A tool changer arm swings this fixed half of a gripper onto an HSK-A63 holder. Datum: claw axis, z = 0 mid-groove; the arm's hub is at x −225.

- Holder: flange 63, 60° groove with flanks meeting at radius 25.65. It arrives from −y on the 225 arc and is pressed 0.05 outward by a plunger
- Plunger: 26 wide, centred on y −18; must draw out along x
- Arm body: flat seat at z +8, walls at x −142.5 and y 0 with an R11 corner, side at y 50, end at x −55
- M8 × 16 screws, 3 mm of it in the body, at (−104, 17.5), (−64.5, 41); 8 mm dowels at (−134, 41), (−64.5, 17.5)
- Orientation key in the +z face: 17.86 wide, 6 thick, back at y 52, M5 screw at y 43
- Loads: 850 N along the tool, 830 N prising outward at the tip
- Hard flanges rub it; coolant; 600 a year

The seat must resist hard flanges, so I take heat-treated 42CrMo4 plate, milled from both sides, nitrided with little distortion, then ground.

Thickness is 16 mm. The rib has the groove's 60 degree flanks, and its crest at radius 29.5 reaches 2 mm into the flange. The seat is cut 0.05 mm larger than the groove, as the plunger takes up that play. On the hub side the rib is cut away so that the arriving holder passes.

The tip ends at y = −4, 1 mm clear of the plunger's edge when that is drawn out. The back stands at y = 60. Beyond the key screw's hole 10 × 14.5 mm remains; counted alone, it sees 830 × 53 / 350 mm³ = 126 N/mm² in bending, which suits this steel.

The key's pocket is 17.9 mm wide. The M8 threads start 4 mm deep, clear of the screws' plain necks, and 9 mm engage. Dowel holes are 8 mm and only locate.

The part in CadQuery (millimetres):

```python
"""Claw."""

from math import radians, tan
import cadquery as cq

M5 = 5
M8 = 8
REACH = 225
SLOT_W = 18
VEE_R, FLANK = 25.65, tan(radians(30))  # the groove's flanks meet at this radius
RIB_R = 29.5
BODY_W = 100
REBATE_X, REBATE_R = 82.5, 11
CLAW_SCREWS = [(121, 17.5), (160.5, 41)]
CLAW_DOWELS = [(91, 41), (160.5, 17.5)]
M8_CLEAR = 9
THREAD_RELIEF = 4  # the claw's threads start this deep, clear of the screws' plain necks and run-outs
DOWEL_D = 8
CLAW_T, CLAW_BACK, CLAW_GAP, SHOULDER_X = 16, 60, 0.5, -46
CLAW_TIP, BROW_X, BROW_Y = (46, -4), 22, 28  # the plunger can be drawn out past the tip
SEAT_PLAY = 0.05  # the plunger pushes the holder this far onto the rib's flanks
SEAT_R = VEE_R + SEAT_PLAY
SEAT_HALF, MOUTH_R = (RIB_R - SEAT_R) * FLANK, SEAT_R + CLAW_T / 2 / FLANK
CLAW_HEEL = REBATE_X + CLAW_GAP - REACH
CLAW_OUTLINE = [  # x, y, corner radius; from the root round the back to the tip
    (-34.5, CLAW_GAP, 0), (CLAW_HEEL, CLAW_GAP, REBATE_R), (CLAW_HEEL, BODY_W / 2, 2),
    (SHOULDER_X - CLAW_BACK + BODY_W / 2, BODY_W / 2, 10), (SHOULDER_X, CLAW_BACK, 0),
    (BROW_X, CLAW_BACK, 20), (CLAW_TIP[0], BROW_Y, 20), (*CLAW_TIP, 4), (RIB_R + 1.5, CLAW_TIP[1], 0), (RIB_R, -1, 0)]
RIB_RELIEF = [(-14, 21, 0), (-26.5, 28.5, 3.5), (-31, 5, 0)]  # keeps the root clear of the holder
KEY_X, POCKET_W, POCKET_R = SEAT_PLAY, SLOT_W - 0.1, 3.5
KEY_T = 6
KEY_BACK = 52
KEY_SCREW_Y = 43

corners = [*CLAW_OUTLINE, (0, 0, 0), *RIB_RELIEF]
claw = (
    cq.Workplane("XY", origin=(0, 0, -CLAW_T / 2))
    .polyline([(x, y) for x, y, _ in corners])
    .close()
    .extrude(CLAW_T)
)
for x, y, radius in corners:
    if radius:
        claw = claw.edges(cq.selectors.NearestToPointSelector((x, y, 0))).fillet(radius)

# Rib for the HSK-A63 gripper groove; it runs on straight to the tip
vee = [(0, -CLAW_T / 2), (MOUTH_R, -CLAW_T / 2), (RIB_R, -SEAT_HALF), (RIB_R, SEAT_HALF),
       (MOUTH_R, CLAW_T / 2), (0, CLAW_T / 2)]
claw = claw.cut(cq.Workplane("XZ").polyline(vee).close().revolve(180, (0, 0, 0), (0, 1, 0)))
claw = claw.cut(cq.Workplane("XZ").polyline(vee).close().extrude(-CLAW_TIP[1]))

pocket = (
    cq.Workplane("XY", origin=(KEY_X, KEY_BACK / 2, CLAW_T / 2 - KEY_T))
    .rect(POCKET_W, KEY_BACK)
    .extrude(KEY_T)
    .edges("|Z")
    .fillet(POCKET_R)
)
claw = (
    claw.cut(pocket)
    .copyWorkplane(cq.Workplane("XY", origin=(0, 0, CLAW_T / 2)))
    .pushPoints([(KEY_X, KEY_SCREW_Y)])
    .hole(M5)
    .copyWorkplane(cq.Workplane("XY", origin=(-REACH, 0, CLAW_T / 2)))
    .pushPoints(CLAW_SCREWS)
    .cboreHole(M8, M8_CLEAR, THREAD_RELIEF)
    .pushPoints(CLAW_DOWELS)
    .hole(DOWEL_D)
)

result = claw
```
